A closed box boom is spliced across its back, its belly and both sides. These butt welds are made from outside, and nobody can reach the root. We want one common piece behind each of the four seams, 160 a year.

Back and belly are 12.7 mm plate. Inside, between the square bars in the box's corners, there is 262 mm of clear width. The sides are 9.5 mm plate with a joint 421 mm deep, of which 402 mm is clear between the bars. On the side seams a cross plate stands 32 mm from the joint line. The piece stays in the boom for good and goes through stress relief at 600 °C with it.

The piece has to catch the root run and fuse to both plates, so it is the same S355 as the boom. It is a plain laser-cut rectangle, 50 × 260 × 8 mm.

The 260 mm length drops between the corner bars with 1 mm to spare at each end, which backs the back and belly seams over nearly their whole inside width. At 50 mm wide it laps each plate by 25 mm and stays 7 mm clear of the cross plate at the side seams.

Using one piece everywhere has a price. On the sides it backs only 260 of the 421 mm. The welder has to make the remaining ends as open-root welds, and they deserve an ultrasonic check.

CAD program (build123d, mm):

```python
"""Backing strip. Under each butt weld of the boom"""

from build123d import *

P8 = 7.94
BACKING_W = 50
UP = (Align.CENTER, Align.CENTER, Align.MIN)


def profile(corners):
    """A face through corners (x, y), rounded where a radius is given as well."""
    clockwise = sum(a[0] * b[1] - a[1] * b[0] for a, b in zip(corners, corners[1:] + corners[:1])) < 0
    with BuildSketch() as sketch:
        Polygon(*[c[:2] for c in (corners[::-1] if clockwise else corners)], align=None)
        for x, y, r in [c for c in corners if len(c) == 3]:
            fillet(sketch.vertices().sort_by_distance((x, y, 0))[0], r)
    return sketch.sketch


def rectangle(x0, y0, x1, y1, r=0):
    return profile([(x, y, r) if r else (x, y) for x, y in ((x0, y0), (x1, y0), (x1, y1), (x0, y1))])


outline = rectangle(-BACKING_W / 2, -130, BACKING_W / 2, 130)
t = P8
holes = ()

with BuildPart() as part:
    extrude(outline, amount=t, dir=(0, 0, 1))
    for x, y, d in holes:
        with Locations((x, y, 0)):
            Cylinder(d / 2, t, align=UP, mode=Mode.SUBTRACT)

result = part.part
```
